One finger must drain a filter bowl at full pressure. This plunger is both the button and the valve.

Measure from the valve seat, outward to the button and inward to the spring. The housing has a throat of about Ø3.9 outward from the seat, and a Ø3.5 button bore from 3.8 to 7.3 mm, where the housing ends. The outlet, Ø2, leaves the throat 2 mm outward. Inward, the bore is Ø5.6 to Ø5.8. The plunger goes in from that side.

It carries two O-rings: 2.8 × 1.2, which shuts on the seat, and 1.8 × 1, centred 6.1 mm outward, which seals the button. A spring, Ø5 outside and Ø3.9 inside, bears on it 2.2 mm inward with 9 N. A fixed stop stands 6.7 mm inward; the stroke is 1.4 mm.

Supply reaches 1.0 MPa, and the finger may push with 40 N. Water and oil pass through at −5 to 60 °C. Quantity: 120,000 a year.

Pressure on the throat and the spring hold the valve shut with π × 1.98² × 1.0 + 9 = 21 N, so the button stays well under 40 N before seal drag.

The plunger is moulded in acetal, lying down. The tool parts along its axis, so both O-ring grooves and the neck need no slides.

The valve O-ring sits between a Ø5 head, which presses it on the seat, and a Ø3.6 ridge, which lifts it off again. The ridge passes through the throat.

Between ridge and button the neck is Ø1.8, so liquid can flow around it to the outlet. It is long enough that the button's land does not cover the outlet when pressed. At 40 N the neck carries 40 / 2.54 = 16 MPa.

Behind the head, a Ø2.8 stem guides the spring and ends 1.4 mm short of the stop, which sets the stroke. The button stands 1.6 mm out of the housing, so 0.2 mm still shows when it is fully pressed.

The part in CadQuery (millimetres):

```python
"""Drain plunger, along Z with its button toward -Z. The valve seat lies at Z = -1.2, not at the origin."""

import cadquery as cq

DRAIN_FRONT = -8.5
SPOUT_X = -3.2
DRAIN_SEAT = -1.2
THROAT_R = 1.98
PLUNGER_HEAD = 1
PLUG_X = 6.5
DRAIN_TRAVEL = 1.4
BUTTON_RING_X = -7.3
BUTTON_GLAND = 0.92
BUTTON_BORE = 1.77

tip, neck, end, land = DRAIN_FRONT - 1.6, SPOUT_X - 1 - DRAIN_TRAVEL, PLUG_X - 1 - DRAIN_TRAVEL, 1.45
plunger = (
    cq.Workplane("XZ")
    .moveTo(0, tip)
    .lineTo(land - 0.5, tip)
    .tangentArcPoint((0.5, 0.5))
    .polyline([
        (land, BUTTON_RING_X - 0.7), (BUTTON_GLAND, BUTTON_RING_X - 0.7),
        (BUTTON_GLAND, BUTTON_RING_X + 0.7), (BUTTON_BORE - 0.15, BUTTON_RING_X + 0.7),
        (BUTTON_BORE - 0.15, neck), (0.9, neck), (0.9, DRAIN_SEAT - 1.3),
        (THROAT_R - 0.18, DRAIN_SEAT - 0.7), (THROAT_R - 0.18, DRAIN_SEAT - 0.2), (1.4, DRAIN_SEAT - 0.2),  # lifts the O-ring off its seat
        (1.4, DRAIN_SEAT + 0.95), (2.5, DRAIN_SEAT + 0.95), (2.5, PLUNGER_HEAD), (1.4, PLUNGER_HEAD), (1.3, end), (0, end),
    ], includeCurrent=True)
    .close()
    .revolve(360, (0, 0, 0), (0, 1, 0))
)

result = plunger
```
